- Keeps dust and spray droplets out of a drone's nose while cooling air passes.
- It lies against the flat inner face of a plastic panel. Datum: the middle of the panel's group of openings.
- The two openings together reach 42 mm to each side and 51 mm up and down.
- Solid lands about 23 and 21 mm high lie between their arms.
- Nothing else touches it. Only its own weight and a light air stream load it.
- Damp, dust, herbicide mist; replaced when clogged.
- Needed: 600 a year.

Air has to pass and droplets have to stay, so this is a mat of open-cell foam, 3 mm thick. It is glued to the lands between the openings and round its rim, which leaves the openings themselves free of adhesive and needs no frame or clips.

At 86 x 104 mm, and well centred, it would overlap the group of openings by only about 1 mm all round. That is too little: a slip of little more than 1 mm in placing would uncover an opening, and if the rim were not glued, the air that flows in could lift the soft foam there and carry spray round its edge. So the mat is 92 x 110 mm, which overlaps by about 4 mm all round, and a line of adhesive 2 mm wide along its edge holds the rim as well as the lands. The panel is flat and free that far, but the mat still has to be placed with care. The corners are rounded to 4 mm.

The outline is laser cut from sheet. A cutting die would also work, but 600 plain rectangles a year do not need one.

CAD program (CadQuery, mm):

```python
"""Vent filter."""

import cadquery as cq

FILTER_T = 3

result = (
    cq.Workplane("XY")
    .rect(92, 110)  # overlaps the openings by 4 all round, with room for a glued rim
    .extrude(FILTER_T)
    .edges("|Z")
    .fillet(4)
)
```
